A servo turns each steered wheel through a separate shaft. This part joins the servo's disc horn to that shaft.

Heights are from the upper face of the shaft's top bearing, whose inner ring is 10.6 mm outside.

- Shaft: 7.97 mm, up to 12.5 mm. From 5.5 mm up it has a flat, 3.5 mm from the axis.
- Horn: 22 mm across, underside at 13 mm, with two countersunk M3 × 8 screws on a 14 mm circle, through 4 mm of horn.
- Housing: a fixed web with a 13 mm hole reaches up to 2 mm; above it the bore is 24 mm. One side is open from 8.2 mm up, for a key. The servo's mount, a ring round the housing from 8 mm up, covers this opening until it is lifted off.

Torque: 1.5 N m when the servo stalls, in both directions. The joint must come apart when a servo is changed. Eight a year.

The stalled servo loads the two horn screws with 1,500 / 14 = 107 N each, which M3 threads in 6061-T6 hold easily. So the part can be a light turned disc, reamed to 8 mm.

The disc is 22 mm across, to match the horn and leave 1 mm in the housing. It runs from 3 to 13 mm, clear of the fixed web by 1 mm. Below it a 10.5 mm neck goes down through the web's hole to the bearing. It is a touch smaller than the inner ring, so it never rubs on the seal or the outer ring.

Two M3 holes in the top face have 6 mm of thread, drilled to 7.5 mm. An M3 set screw enters from the side, a quarter turn from them, and bears on the shaft's flat. It stands at 10 mm, inside the housing's open side, so a key can reach it while the servo's mount is off. Without friction, the stall torque would need 1,500 / 1.0 = 1,500 N at the edge of its 2 mm tip, so this grip is the weak link and is to be tested.

The part in build123d (millimetres):

```python
"""Steering coupling. Z points up; the bearing's upper face is at z = 155."""

from functools import cache
from math import cos, radians, sin
from build123d import *

BEARING_BORE = 8
BEARING_W = 5
SPACER_L = 7
COLLAR_D = 10
BEARING_SPAN = 2 * BEARING_W + SPACER_L
STEER_BEARING_Z = 138
COUPLING_D = 22
COUPLING_Z0 = 158
COUPLING_Z1 = 168
COUPLING_SCREW_Z = 165
SPLINE_CIRCLE = 14
PITCH = {3: 0.5, 4: 0.7, 5: 0.8}
LEAD_IN = 0.4
SHORT_THREAD = 6
UP, DOWN, ON_FLOOR = (0, 0, 1), (0, 0, -1), (Align.CENTER, Align.CENTER, Align.MIN)


def polar(radius, count, start=0):
    return [(radius * cos(radians(start + 360 * k / count)), radius * sin(radians(start + 360 * k / count))) for k in range(count)]


def drill(at, along, d, depth, lead=0):
    """A hole, with a 90 degree lead-in or countersink."""
    with Locations(Plane(at, z_dir=along)):
        Cylinder(d / 2, depth, align=ON_FLOOR, mode=Mode.SUBTRACT)
        if lead:
            Cone(d / 2 + lead, d / 2, lead, align=ON_FLOOR, mode=Mode.SUBTRACT)


def core_depth(d, thread):
    return thread + 3 * PITCH[d]


def tap_blind(at, along, d, thread):
    drill(at, along, d, thread)
    drill(at, along, d - PITCH[d], core_depth(d, thread))


def disc(d, z0, z1, mode=Mode.ADD):
    with Locations((0, 0, z0)):
        Cylinder(d / 2, z1 - z0, align=ON_FLOOR, mode=mode)


STEER_BEARING_TOP = STEER_BEARING_Z + BEARING_SPAN
SPLINE_HOLES = polar(SPLINE_CIRCLE / 2, 2, 90)


@cache
def make_coupling():
    with BuildPart() as coupling:
        disc(COUPLING_D, COUPLING_Z0, COUPLING_Z1)
        disc(COLLAR_D + 0.5, STEER_BEARING_TOP, COUPLING_Z0)
        drill((0, 0, STEER_BEARING_TOP), UP, BEARING_BORE, COUPLING_Z1 - STEER_BEARING_TOP, LEAD_IN)
        for x, y in SPLINE_HOLES:
            tap_blind((x, y, COUPLING_Z1), DOWN, 3, SHORT_THREAD)
        drill((COUPLING_D / 2, 0, COUPLING_SCREW_Z), (-1, 0, 0), 3, COUPLING_D / 2)
    return coupling.part


result = make_coupling()
```
